- Last gear of a toy's drive, 3.2:1, 79 rpm. It must drive its shaft up to 0.09 N m, then slip unharmed; backward it may slip at about 0.06.
- Datum: shaft axis, gearbox mid-plane; x along the shaft.
- Shaft: steel, 2.5 mm.
- Driving pinion: acetal, 10 teeth, module 0.5, 20°, shift +0.3, centres 10.5, from x = 2.4 to 6.4. The larger wheel beside it comes within 2.6 of the shaft's axis, up to x = 2.4.
- Slip hub, acetal, fixed on the shaft from x = 3.9: three sprung noses 120° apart. At rest their tips are at radius 6.0 and spring in by 0.4. Drive flanks are at 65°, the others at 15°.
- Neighbours along the shaft: another gear ends at x = 0.25, the case wall is at 6.6. The motor's pinion, which stands square to the shaft, reaches x = 2.63 between 3.5 and 9.1 from the shaft's axis.
- No oil.
- One a toy, 200,000 a year.

The gear has to be wheel and half a clutch in 6 mm of shaft, so I put the clutch inside the rim. Acetal suits both jobs: it slides dry on steel and on the noses. Those are acetal too, which wears faster on itself than on steel, but they rub only while the clutch slips. The pinion is acetal as well, and rubs on the teeth whenever the toy walks. At 79 rpm the teeth pass at only 0.07 m/s, and the clutch limits their load, but how fast they wear dry is still to be seen in a life test.

It has 32 teeth with a shift of -0.3, which cancels the pinion's and keeps the 10.5 mm centres. At slip the teeth carry 0.09/0.008 = 11 N over a face 3.1 mm wide.

The cup inside has a radius of 5.6 mm and twelve notches 0.4 deep. Twelve divides by three, so all noses drop in together every 30°. The notches copy the noses' steep and shallow flanks, which sets the two slip torques. Between notch and tooth root, 1.2 mm of rim remains.

A web 0.8 mm thick closes the cup. From it a hub only 4 mm across runs along the shaft, 0.6 clear of the passing wheel, and keeps the gear from wobbling. The bore is 2.6 mm, so the gear can turn on the shaft.

The part in build123d (millimetres):

```python
"""Output gear. It idles on the output shaft, and drives it through the clutch hub. The brief's x, along the shaft, is Z here."""

import math
from functools import cache
from build123d import *

MODULE, SHIFT, BACKLASH, DEDENDUM, ROOT_R = 0.5, 0.3, 0.04, 1.3, 0.15
PINION_TEETH = 8
SMALL_TEETH = 10
WHEEL_TEETH = 30
OUTPUT_TEETH = 32
ADDENDUM = {PINION_TEETH: 0.95, SMALL_TEETH: 1, WHEEL_TEETH: 1.1, OUTPUT_TEETH: 1.1}  # in modules
SHAFT_D = 2.5
GEAR_RUN = 0.1
CROWN_END = 0.25
OUTPUT_X, OUTPUT_W, OUTPUT_WEB, OUTPUT_HUB_D = 3, 3.1, 0.8, 4  # it ends 0.5 from the wall, which leaves room for its gate mark
CLUTCH_R = 5.6
CLUTCH_NOTCHES = 12
NOTCH_DEPTH = 0.4
NOTCH_FLANKS = (65, 15)


def tan(degrees):
    return math.tan(math.radians(degrees))


def polar(origin, distance, degrees):
    return origin[0] + distance * math.cos(math.radians(degrees)), origin[1] + distance * math.sin(math.radians(degrees))


def rod(at, d, start, end, draft=0.0):
    """A round along Z, d across at start, that narrows toward end by its draft."""
    plane = Plane((at[0], at[1], start), x_dir=(0.6, 0.8, 0), z_dir=(0, 0, end - start))
    if not draft:
        return Solid.make_cylinder(d / 2, abs(end - start), plane)
    return Solid.make_cone(d / 2, d / 2 - abs(end - start) * tan(draft), abs(end - start), plane)


@cache
def spur(teeth, shift):
    """The outline of an involute wheel of 20 degrees, with a tooth on +X."""
    pitch = MODULE * teeth / 2
    base, root, tip = pitch * math.cos(math.radians(20)), pitch + MODULE * (shift - DEDENDUM), pitch + MODULE * (shift + ADDENDUM[teeth])
    thickness = MODULE * (math.pi / 2 + 2 * shift * tan(20)) - BACKLASH

    def involute(r):
        return math.tan(math.acos(base / r)) - math.acos(base / r)

    def flank(tooth, way, r, aside=0.0):
        return polar((0, 0), r, 360 * tooth / teeth + way * math.degrees(thickness / (2 * pitch) + involute(pitch) - involute(max(r, base)) + aside / r))

    with BuildSketch() as wheel:
        with BuildLine():
            for k in range(teeth):
                for way in (-1, 1):
                    RadiusArc(flank(k, way, root, ROOT_R), flank(k, way, root + ROOT_R), -way * ROOT_R)
                    Line(flank(k, way, root + ROOT_R), flank(k, way, base))
                    ThreePointArc(*(flank(k, way, r) for r in (base, (base + tip) / 2, tip)))
                Line(flank(k, -1, tip), flank(k, 1, tip))
                Line(flank(k, 1, root, ROOT_R), flank(k + 1, -1, root, ROOT_R))
        make_face()
    return wheel.sketch


def notch(turn, out=0.0):
    """The corners of a notch of the clutch, from its steep driving flank to its shallow one."""
    steep, shallow = (math.degrees(NOTCH_DEPTH / tan(flank) / (CLUTCH_R + NOTCH_DEPTH / 2)) for flank in NOTCH_FLANKS)
    return [polar((0, 0), CLUTCH_R + depth + out, turn + at) for depth, at in ((0, -steep), (NOTCH_DEPTH, 0), (NOTCH_DEPTH, 3), (0, 3 + shallow))]


def clutch_cup():
    with BuildPart() as cup:
        with BuildSketch(Plane.XY.offset(OUTPUT_X + OUTPUT_WEB)):
            Polygon(*(corner for k in range(CLUTCH_NOTCHES) for corner in notch(360 * k / CLUTCH_NOTCHES)), align=None)
        extrude(amount=OUTPUT_W)
    return cup.part


with BuildPart() as wheel:
    extrude(Pos(0, 0, OUTPUT_X) * spur(OUTPUT_TEETH, -SHIFT), OUTPUT_W, dir=(0, 0, 1))
    add(rod((0, 0), OUTPUT_HUB_D, CROWN_END + 0.2, OUTPUT_X + OUTPUT_WEB))
    add(clutch_cup(), mode=Mode.SUBTRACT)
    Hole((SHAFT_D + GEAR_RUN) / 2)

result = wheel.part
```
